Design the knob with which users choose and confirm values on a laboratory shaker: turn to set, press to start. They often wear gloves.

Heights in mm above a plane square to the knob's axis, at the crown of the curved panel.

- Encoder shaft: 6 mm, knurled, tip at 9. Its bush, 7 mm across, ends at 0.5.
- The panel's film lies at -1.3 or lower anywhere within 10.5 mm of the axis.
- Turning takes about 12 N mm, with 20 clicks a turn. Pressing takes about 5 N over 0.5 mm; the knob may touch neither film nor bush.
- It must stay on the shaft when pulled at in normal use, with no loose parts.
- The edge of the nearest key is 27 mm from the axis.
- Alcohol wipes.
- 2,000 a year.

The knob has to grip a knurled shaft and give a gloved finger hold, so it is one ABS moulding, 21 mm across and 10.5 mm high. At that size the 12 N mm of a click need 12 / 10.5 = 1.1 N at the rim. Thirty-six grooves, about 0.25 mm deep, run up the side; they lean with the draft, so the knob still draws straight out of the mould.

The bore tapers from 5.94 to 5.76 mm. The 6 mm knurl bites into it and holds without a screw. The bore ends at 9 mm, on the tip of the shaft, so a press goes straight into the encoder.

Inside, a hub of about 9 mm and an outer wall of 1.8 mm hang from a 1.8 mm top, which avoids one thick lump. The hub starts 2 mm up. Pressed by 0.5 mm, it stays 1 mm above the bush, and the rim stays 0.8 mm above the film.

CAD program (build123d, mm):

```python
"""Knob."""

from build123d import *

KNOB_D = 21
KNOB_H = 10.5
KNOB_Z = 0
KNOB_RIBS = 36
ENCODER_SHAFT = (6, 20)
PANEL_BOARD_Z = -11
UPWARD = (Align.CENTER, Align.CENTER, Align.MIN)


def turned(*profile):
    """A solid of revolution about z, from points (radius, z)."""
    with BuildPart() as part:
        with BuildSketch(Plane.XZ):
            Polygon(*profile, align=None)
        revolve(axis=Axis.Z)
    return part.part


r = KNOB_D / 2
with BuildPart() as knob:
    add(turned((r - 1.8, 0), (r, 0), (r - 0.5, KNOB_H - 0.4), (r - 0.9, KNOB_H), (r - 1.8, KNOB_H), (r - 2.2, KNOB_H - 0.5),
               (0, KNOB_H - 0.5), (0, 2), (4.4, 2), (4.5, KNOB_H - 2.3), (r - 2.1, KNOB_H - 2.3)))
    Cone(ENCODER_SHAFT[0] / 2 - 0.03, ENCODER_SHAFT[0] / 2 - 0.12, PANEL_BOARD_Z + ENCODER_SHAFT[1] - KNOB_Z, align=UPWARD, mode=Mode.SUBTRACT)  # the knurl of a 6 mm shaft bites into it
    with PolarLocations(r + 0.3, KNOB_RIBS, 180 / KNOB_RIBS), Locations(Rot(0, -3, 0)):
        Cylinder(0.55, 3 * KNOB_H, mode=Mode.SUBTRACT)

result = knob.part
```
